- Job: the middle housing of a servo motor. It holds the stator core, passes its heat to the air and joins the front flange to the rear bracket.
- Datum: shaft axis and mounting face; z runs rearward, angles from +x towards +y (up).
- Stator core: steel, 72.09 mm across, z 19 to 41, put in from the rear. It must not slip at 3.82 N m with everything at 100 °C.
- Flange: meets it at z 10, with a 71 mm spigot 3 mm long.
- Bracket: meets it at z 45.5, with a 72 mm spigot 3 mm long.
- Four M3 tie screws pass at radius 42.5, at 30, 120, 210 and 300°.
- Each end holds half of a 3 x 8 dowel at radius 42.5, 240°.
- Room: 80 mm square. Four M6 screws with 10 mm heads pass outside at radius 45, at 45, 135, 225 and 315°.
- Heat: about 52 W from the hot winding. Sealed to IP55.
- 20,000 a year.

The section is the same from end to end, so I extrude it in 6063-T6, saw it and bore it. A casting would need draft and would conduct heat less well.

The bore is 72 mm, so the core is 0.09 mm too large for it. Heated to 150 °C, the frame grows 0.22 mm and slips over. At 100 °C the aluminium has gained only 0.07 mm on the steel, which leaves 0.02 mm of grip, so the bore needs a close tolerance. In front of z 19 the bore narrows to 71 mm, and the 0.5 mm step stops the core.

Outside it is 80 mm square, with corner grooves of radius 6.5 that leave 6.25 mm round each mounting screw's axis. Between bore and outside the wall is thinnest there, at 2.75 mm.

The screw ports come with the extrusion, which saves drilling 35.5 mm deep. They are 3.6 mm across, to allow for the extrusion's tolerance. Three more ports even out the wall. The eighth place, at 240°, stays solid for the two reamed dowel holes.

The model, in build123d:

```python
"""Frame."""

import math
from build123d import *

HALF = 40  # axis to each flat
ARM = 25.5  # half width of each flat
GROOVE_R = 6.5  # corner grooves, which clear the mounting bolts
NOTCH_R = 4  # notches round the heads of tie and cover screws
FRAME_EDGE_R = 1.5
FRAME_Z = 10
BRACKET_Z = 45.5
HOUSING_Z = 61.5
COVER_Z = 92
SCREW_R = 42.5  # circle of the tie and cover screws
TIE_ANGLES, COVER_ANGLES = (30, 120, 210, 300), (60, 150, 240, 330)
PORT_D = 3.6  # the frame's screw ports are extruded, and so have the coarse clearance of ISO 273
BORE_D, FRONT_BORE_D = 72, 71
LEAD = 0.4  # lead-in chamfers
DOWEL_D = 3
DOWEL_DRILL = 5.5
DOWEL_ANGLES = {FRAME_Z: 240, BRACKET_Z: 240, HOUSING_Z: 240, COVER_Z: 300}
STACK_Z = 19


def polar(r, angle):
    return r * math.cos(math.radians(angle)), r * math.sin(math.radians(angle))


def circle_of(r, angles, z=0):
    return [(*polar(r, a), z) for a in angles]


def lean(depth, angle):
    return depth * math.tan(math.radians(angle))


def corners(points):
    """For each corner (x, y) or (x, y, radius) of a closed outline: the point, its radius and the unit ways to both neighbours."""
    spots = [Vector(p[0], p[1]) for p in points]
    return [(b, p[2] if len(p) > 2 else 0, (a - b).normalized(), (c - b).normalized()) for p, a, b, c in zip(points, spots[-1:] + spots, spots, spots[1:] + spots[:1])]


def rounded(points):
    """Each corner as its point, or as start, middle and end of its arc."""
    result = []
    for spot, radius, back, ahead in corners(points):
        half = math.radians(back.get_angle(ahead)) / 2
        reach, rise = radius / math.tan(half), radius / math.sin(half) - radius
        result.append([spot + back * reach, spot + (back + ahead).normalized() * rise, spot + ahead * reach] if radius else [spot])
    return result


def shape(points):
    """A flat outline through (x, y) or (x, y, corner radius)."""
    bends, edges = rounded(points), []
    for bend, following in zip(bends, bends[1:] + bends[:1]):
        if len(bend) == 3:
            edges.append(Edge.make_three_point_arc(*bend))
        if (bend[-1] - following[0]).length > 1e-6:
            edges.append(Edge.make_line(bend[-1], following[0]))
    face = Face(Wire(edges))
    return face if face.normal_at().Z > 0 else -face


def section(points):
    """A half section through (r, z) or (r, z, corner radius), to revolve about z."""
    return Plane.XZ * shape(points)


def bore_section(profile):
    """The room inside a bored profile."""
    return section([(0, profile[0][1]), *profile, (0, profile[-1][1])])


def dowel_hole(z, way, play=0):
    """The dowel's hole in the joint face at z; way is +1 if it runs to the rear."""
    r = (DOWEL_D + play) / 2
    with BuildPart() as hole:
        revolve(bore_section([(r, z), (r, z + way * DOWEL_DRILL), (r / 10, z + way * (DOWEL_DRILL + lean(0.9 * r, 31)))]), Axis.Z)
    return Pos(polar(SCREW_R, DOWEL_ANGLES[z])) * hole.part


def but(angles, angle):
    return [a for a in angles if a != angle]


def body_corners(half, arm, edge, notched=()):
    """The body's outline: a square with grooved corners, notched at the screws of these angles."""
    points, far, near = [], *polar(SCREW_R, 30)
    for turn in range(0, 360, 90):
        corner = [(half, arm, edge), (arm, arm, GROOVE_R), (arm, half, edge)]
        if turn + 30 in notched:
            corner[:1] = [(half, near - NOTCH_R, edge), (far - NOTCH_R, near - NOTCH_R, NOTCH_R), (far - NOTCH_R, arm, 0.9)]
        c, s = polar(1, turn)
        points += [(x * c - y * s, x * s + y * c, r) for x, y, r in corner]
    return points


FRAME_PROFILE = [(BORE_D / 2 + LEAD, BRACKET_Z), (BORE_D / 2, BRACKET_Z - LEAD), (BORE_D / 2, STACK_Z), (FRONT_BORE_D / 2, STACK_Z), (FRONT_BORE_D / 2, FRAME_Z + LEAD), (FRONT_BORE_D / 2 + LEAD, FRAME_Z)]
FRAME_PORTS = circle_of(SCREW_R, but(TIE_ANGLES + COVER_ANGLES, DOWEL_ANGLES[FRAME_Z]))  # four take the tie screws, three even out the wall

with BuildPart() as frame:
    extrude(Pos(0, 0, FRAME_Z) * shape(body_corners(HALF, ARM, FRAME_EDGE_R)), BRACKET_Z - FRAME_Z)
    revolve(bore_section(FRAME_PROFILE), Axis.Z, mode=Mode.SUBTRACT)
    with Locations(FRAME_PORTS):
        Hole(PORT_D / 2)
    add([dowel_hole(FRAME_Z, 1), dowel_hole(BRACKET_Z, -1)], mode=Mode.SUBTRACT)

result = frame.part
```
